- Job: keep two in-line plugs from rattling inside a drone's arm, and keep them out of the rain that gets in at the tube's end.
- Tube bore: 22 mm. Its axis is the datum.
- Power plug: 10.2 mm wide, 5.2 mm high, centred 2 mm above the axis.
- Signal plug: 9.9 mm wide, 4.8 mm high, centred 5.2 mm below the axis.
- Both plugs lie along the tube. They are pulled out together when a motor unit is changed, and pushed back by hand.
- Vibration from a rotor at 60 to 90 turns a second; no other load.
- 1,800 a year.

A soft disc does all of this without a fastener. It is cut by laser from 5 mm closed-cell foam sheet, which soaks up no water, so it needs no tool.

The disc is 23 mm across, 1 mm more than the bore. It therefore grips the tube all round, closes it to water running along the wall, and still slides when pulled.

Each plug gets its own window, 1 mm smaller than its body both ways: 9.2 x 4.2 mm for power and 8.9 x 3.8 mm for signal. The foam holds both plugs by squeeze alone. Between the windows 3.2 mm of foam remains, which keeps the two bodies from knocking together. At the lower window's corners about 3 mm is left to the rim, enough to push the disc in without tearing it.

CAD program (CadQuery, mm):

```python
"""Plug holder."""

import cadquery as cq

FOAM_SQUEEZE = 1
ARM_D, ARM_WALL = 25, 1.5
INLINE_Z = (2, -5.2)
MAT_T = 5
XT30_BODY = (15.5, 10.2, 5.2)
SIGNAL_BODY = (7.6, 9.9, 4.8)

# Slides into the tube's end with the two plugs, +X down, and keeps the rain that gets in there off them
holder = cq.Workplane("XY").circle(ARM_D / 2 - ARM_WALL + FOAM_SQUEEZE / 2).extrude(MAT_T)
for z, (_, width, height) in zip(INLINE_Z, (XT30_BODY, SIGNAL_BODY)):
    holder = holder.cut(
        cq.Workplane("XY")
        .center(-z, 0)
        .rect(height - FOAM_SQUEEZE, width - FOAM_SQUEEZE)
        .extrude(MAT_T)
    )

result = holder
```
